We need the part that holds and earths 24 shielded jacks behind a painted 1U front. Measure from the centre of the front face.

Jacks sit in four groups (107.3 mm pitch) of six (17.4). Each nose, 16 high, rests on a sill 8.3 below centre. Its 1.4 mm rib below and sprung latch above catch 8 to 9 behind the front, in an opening 14.65 to 14.85 wide and 19.3 to 19.5 high. The rib should bite 1 mm.

The front is a channel, 40.5 high inside, with a 1.5 mm top flange. Seven slots in that flange, 12 x 2 at 66 pitch, lie 9.25 back. M3 tapped studs end 8.5 back, at (±211.8, ±15.25), (0, -15.25) and (±107.3, -15.25); their washers are 6 across.

Two side arms have outer faces at ±217.5 and start 13.5 back. Their 3.1 holes are 18.5 back at +0.25 and 31.5 back at -9.75. Each arm carries 25 N, 133.5 back. A plug pushes a jack rearward with 50 N. Dry indoor use; 30,000 a year.

The latch has to press on bare conducting metal, so I use 1.5 mm DC01 with nickel and no paint. A progressive die pierces all windows and screw holes at one station, which keeps them on one datum.

Each window is 14.75 x 19.4. For a 1 mm bite its sill must lie 0.4 below the nose's sill, at -8.7, which puts the window's centre 1 mm above the panel's.

The plate is 39.9 high, 0.3 clear of each flange, so it can be tilted into the channel. Seven tabs, 11 wide, enter the slots and end flush with the flange's top. Seven 3.4 holes meet the studs.

The ends fold back as laps outside the arms, with inner faces at 217.5. Each lap is full height at its root, where the arm's moment enters, and tapers to 17 mm at its tip, 36.5 behind the front. The 1 mm inside bend starts at 216.5, so the corner washers, which reach 214.8, lie flat.

The part in CadQuery (millimetres):

```python
"""Jack frame. Plated plate that holds and earths the jacks. It is hooked into the top flange, swung onto the studs
and screwed down, while two gauge plugs line its windows up with the ports.
Z = 0 is the plate's front face, 8.5 behind the panel's; +Z points to the rear and +Y up, from the panel's centre.
RIVETS and LAP_TIP count heights from the panel's lower edge, RIVETS and LAP_END depths from its front face."""

import cadquery as cq

T = 1.5  # every made piece is of this sheet
BEND_R = 1  # inside radius of frame and arms
CORNER_R = 2
M3_CLEAR = 3.4
RIVET_HOLE = 3.1
HEIGHT = 43.5
PORT_R = 0.3
PORT_PITCH, GROUP_PITCH = 17.4, 107.3
PORTS, GROUPS = 6, 4
FRAME_Y = 8.5  # keystone: 8 to 9 from the nose to the catches
FRAME_GAP = 0.3  # to each flange, for the coat and to swing the frame in
FRAME_H = HEIGHT - 2 * (T + FRAME_GAP)
WINDOW = (14.75, 19.4)
WINDOW_RISE = 1  # the sill lies 0.4 under the port's: the rib bites by 1, and the nose still swings in under the port's top
TABS, TAB_PITCH, TAB_W = 7, 66, 11  # along the top edge
LAP_END, LAP_TIP = 36.5, (6.5, 23.5)  # the frame's ends turn back and lap the arms; heights of the tip's corners
STUD_X, STUD_Y = 211.8, 15.25  # one at each corner, beside the arms, and one under each web between two groups
ARM_X = 217.5  # outer face
RIVETS = [(18.5, 22), (31.5, 12)]  # through the frame's laps
FRAME_BEND_X = ARM_X - BEND_R


def row(count, pitch, centre=0):
    return [centre + (i - (count - 1) / 2) * pitch for i in range(count)]


GROUP_XS = row(GROUPS, GROUP_PITCH)
PORT_XS = [x for group in GROUP_XS for x in row(PORTS, PORT_PITCH, group)]
TAB_XS = row(TABS, TAB_PITCH)
STUDS = [(i * STUD_X, j * STUD_Y) for i in (-1, 1) for j in (-1, 1)] + [(x, -STUD_Y) for x in row(GROUPS - 1, GROUP_PITCH)]


def flange(width, height, radius, tip, holes, corner=CORNER_R):
    """A flange that folds up from y = 0 of a sheet on the XY plane. tip: from and to in x.
    Holes are (x, height)."""
    start = radius + T
    left, right = tip
    bend = (
        cq.Workplane("XZ")
        .moveTo(0, T / 2)
        .rect(width, T)
        .revolve(90, (0, start, 0), (1, start, 0))
    )
    leg = (
        cq.Workplane("XZ", origin=(0, start, 0))
        .polyline([(-width / 2, start), (width / 2, start), (right, height), (left, height)])
        .close()
        .pushPoints(holes)
        .circle(RIVET_HOLE / 2)
        .extrude(T)
        .edges("|Y and >Z")
        .fillet(corner)
    )
    return bend.union(leg)


holes = [(z - HEIGHT / 2, y - FRAME_Y) for y, z in RIVETS]
tip = [z - HEIGHT / 2 for z in LAP_TIP]
lap = (
    flange(FRAME_H, LAP_END - FRAME_Y, BEND_R, tip, holes)
    .rotate((0, 0, 0), (0, 0, 1), 90)
    .translate((-FRAME_BEND_X, 0, 0))
)

tabs = cq.Workplane("XY").pushPoints([(x, HEIGHT / 4) for x in TAB_XS]).rect(TAB_W, HEIGHT / 2).extrude(T)
windows = (
    cq.Workplane("XY")
    .pushPoints([(x, WINDOW_RISE) for x in PORT_XS])
    .rect(*WINDOW)
    .extrude(T)
    .edges("|Z")
    .fillet(PORT_R)
)
stud_holes = cq.Workplane("XY").pushPoints(STUDS).circle(M3_CLEAR / 2).extrude(T)

frame = (
    cq.Workplane("XY")
    .rect(2 * FRAME_BEND_X, FRAME_H)
    .extrude(T)
    .union(tabs)
    .cut(windows)
    .cut(stud_holes)
    .union(lap)
    .union(lap.mirror("YZ"))
)

result = frame
```
